Three 10 A, 220 V DC control circuits need an insulating body for their six fixed contacts. Datum: the axis of a slider that moves up and down between them; depth is measured backward from it.

1. The contacts are brass strips 8 mm wide, standing 29 mm either side of the axis at heights 28, 3 and −22. Their feet end at depth 15.7, with corners of 1 mm radius. Each contact is held by an M4 x 12 screw with two washers outside and a nut inside, and must not turn.
2. A steel bracket, 32 mm wide, lies behind at depth 22. From it a steel arm, 42 mm high, runs behind the body to about 48 right. Two M4 screws come through it at 10 right, height −14, and 10 left, height 22. Their nuts can't be reached once the slider is in.
3. The slider is 12 mm wide and its back is at depth 3.5. It is open there, and its sprung bridges must be kept in.
4. Warm, dusty air.
5. We need 1,500 a year.

Live strips on a steel bracket call for a rigid insulator that stands heat, so I compression-mould the body in phenolic. Everything rises from one floor in one direction, with draft, so the mould is simple.

The floor is 91 × 72 mm and 6 mm thick. It reaches past the outer screw heads, which lengthens the surface path to the bracket. Two walls, about 5.5 mm thick at the seats, carry the contacts. The floor alone doesn't stop the strips turning: a foot's rounded corner reaches only √(14.7² + 3²) + 1 = 16.0 mm from the screw's axis, and the floor is 16 mm away. So a rib stands on the floor at each side of every foot, 2 mm thick and 4 mm high, with 8.4 mm between the two. Each is joined to the wall and reaches 2 mm in from the seat, past the 1.5 mm thick strip. The seats are 9 mm wide, so that they run into the ribs. At the strip's own 8 mm they would leave slits 0.2 mm wide, which need fragile slivers of steel in the mould.

A middle rib ends 0.4 mm behind the slider. It keeps the bridges in and closes their springs' pockets without rubbing. Two hexagonal pockets, 7.3 mm across flats, keep the bracket screws' nuts from turning while the screws are driven from behind. The pockets are open in front, so a dab of epoxy, clear of the thread, must hold each nut in before the slider is fitted.

The six 4.5 mm holes through the walls run across the mould's direction. Drilling them afterwards saves side cores in the tool.

The part in FreeCAD (millimetres):

```python
"""Aux body."""

from math import cos, radians, sin, tan

import FreeCAD as App
import Part
from FreeCAD import Vector

DRAFT = 1
SIDES = (-1, 1)
AUX_SCREWS = ((10, -14), (-10, 22))
AUX_W, AUX_H, AUX_FLOOR, AUX_NUT, AUX_BACK, WALL_IN, WALL_T, WALL_END = 91, 72, 16, 19, 22, 29, 5.5, -6
SLIDER_W = 12
SLIDER_BACK = 3.5
BLADE_W = 8
RIB_T, RIB_H, RIB_REACH, RIB_GAP = 2, 4, 2, 8.4  # the two ribs beside each contact's foot
CIRCUITS = ((28, 1), (3, 1), (-22, -1))  # height; 1 makes, -1 breaks


def rectangle(x, z, w, h, r, y):
    """A rectangle about (x, z) at depth y, with corner radius r."""
    if not r:
        corners = [Vector(x + i * w / 2, y, z + j * h / 2) for i, j in ((1, 1), (-1, 1), (-1, -1), (1, -1))]
        return Part.makePolygon(corners + corners[:1])
    arcs = []
    for i, j, start in ((1, 1, 0), (-1, 1, 90), (-1, -1, 180), (1, -1, 270)):
        cx, cz = x + i * (w / 2 - r), z + j * (h / 2 - r)
        arcs.append([Vector(cx + r * cos(radians(a)), y, cz + r * sin(radians(a)))
                     for a in (start, start + 45, start + 90)])
    edges = []
    for i, arc in enumerate(arcs):
        edges.append(Part.LineSegment(arcs[i - 1][2], arc[0]).toShape())
        edges.append(Part.Arc(*arc).toShape())
    return Part.Wire(edges)


def block(x, z, w, h, r, end, draft=DRAFT):
    """A drafted block from the floor to y = end, full size at the floor."""
    inset = abs(end - AUX_FLOOR) * tan(radians(draft))
    far_r = r - inset if r else 0
    return Part.makeLoft([rectangle(x, z, w, h, r, AUX_FLOOR),
                          rectangle(x, z, w - 2 * inset, h - 2 * inset, far_r, end)], True, True)


def hexagon(x, z, flat, y):
    """A hexagon about (x, z) at depth y, flat from its centre to a side."""
    r = flat / cos(radians(30))
    return Part.makePolygon([Vector(x + r * cos(radians(a)), y, z + r * sin(radians(a)))
                             for a in (30, 90, 150, 210, 270, 330, 30)])


drilled = True

body = block(0, 0, AUX_W, AUX_H, 3, AUX_BACK)
added = []
for s in SIDES:
    x = s * (WALL_IN + WALL_T / 2)
    # walls for the fixed contacts
    added.append(block(x, 0, WALL_T - 0.6, AUX_H - 2, 1, WALL_END))
    # their seats, wide enough to run into the ribs
    for z, _ in CIRCUITS:
        added.append(block(x, z, WALL_T + 0.08, BLADE_W + 1, 0, WALL_END, DRAFT / 2))
        # ribs on the floor keep the contact's foot from turning
        for side in SIDES:
            added.append(block(s * WALL_IN, z + side * (RIB_GAP + RIB_T) / 2, 2 * RIB_REACH, RIB_T, 0, AUX_FLOOR - RIB_H))
# the rib behind the slider keeps the bridges in and shuts their springs' pockets
added.append(block(0, 0, SLIDER_W - 2, AUX_H - 2, 1, SLIDER_BACK + 0.4))
body = body.multiFuse(added).removeSplitter()

depth = AUX_BACK - AUX_FLOOR
for x, z in AUX_SCREWS:
    # nut pockets
    inset = (AUX_NUT - AUX_FLOOR) * tan(radians(DRAFT))
    body = body.cut(Part.makeLoft([hexagon(x, z, 3.65, AUX_FLOOR),
                                   hexagon(x, z, 3.65 - inset, AUX_NUT)], True, True))
    # moulded holes, 4.5 across at their far end
    body = body.cut(Part.makeCone(4.5 / 2, 4.5 / 2 + depth * tan(radians(0.6 * DRAFT)), depth,
                                  Vector(x, AUX_FLOOR, z), Vector(0, 1, 0)))

if drilled:
    for s in SIDES:
        for z, _ in CIRCUITS:
            body = body.cut(Part.makeCylinder(4.5 / 2, WALL_T + 2,
                                              Vector(s * (WALL_IN + WALL_T + 1), 0, z), Vector(-s, 0, 0)))

result = body.removeSplitter()
Part.show(result)
```
